A linear actuator tips the tray of a sorting robot, and a pin joins it at each end: its rod to the tray's lever, and its case to an anchor fixed in the frame. The actuator's fork is 22 mm wide over both cheeks, with 8 mm holes and a slot of 8.4 mm. In the slot sits a steel eye 8 mm thick, with a bronze bush of 8 mm bore. The joint swings by up to about 54 degrees on every tip.

The actuator pushes or pulls with 800 N, and 1,000 N at peak. The pin must go in from one side, stay in through vibration, and come out with hand tools when a dealer changes the actuator. The air is dusty, and nobody will grease it. That makes 400 pins a year.

Stainless 303 turns well, does not rust in the bush and needs no plating that could wear off. The pin comes from bar in one lathe job.

The shank is 7.95 mm, which slides into the 8 mm fork and bush by hand. At 1,000 N in double shear it sees 1,000 / (2 × 49.6) = 10 MPa. Bending between the fork's cheeks adds roughly 57 MPa, so the size follows the holes and strength is not a concern.

A head 12 mm across and 2 thick stops it on one side. On the other, a groove 6 mm in diameter takes a standard E-clip, which a screwdriver removes. The groove starts 22.2 mm from the head, so the fork has 0.2 mm of play and is not clamped. Beyond it, about 2.5 mm of shank backs the clip, with a 0.8 mm chamfer to lead the pin in.

CAD program (FreeCAD, mm):

```python
"""Actuator pin. The shank runs up from under the head; the groove takes a DIN 6799 clip."""

import FreeCAD as App
import Part
from FreeCAD import Vector

PIN_D = 8
PIN_HEAD = (12, 2)
PIN_END = 2.5
CLIP = (6, 12, 0.7)
CLEVIS_W = 22


def turned(points):
    """Revolves a profile of (radius, z) corners about z."""
    corners = [Vector(x, 0, z) for x, z in points]
    profile = Part.Face(Part.makePolygon(corners + corners[:1]))
    return profile.revolve(Vector(0, 0, 0), Vector(0, 0, 1), 360)


r, head, groove = (PIN_D - 0.05) / 2, PIN_HEAD[0] / 2, CLEVIS_W + 0.2
end = groove + CLIP[2] + PIN_END
part = turned([(0, -PIN_HEAD[1]), (head - 0.5, -PIN_HEAD[1]), (head, 0.5 - PIN_HEAD[1]), (head, 0), (r, 0), (r, groove), (CLIP[0] / 2, groove), (CLIP[0] / 2, groove + CLIP[2] + 0.05),
               (r, groove + CLIP[2] + 0.05), (r, end - 0.8), (r - 0.8, end), (0, end)])

result = part
Part.show(result)
```
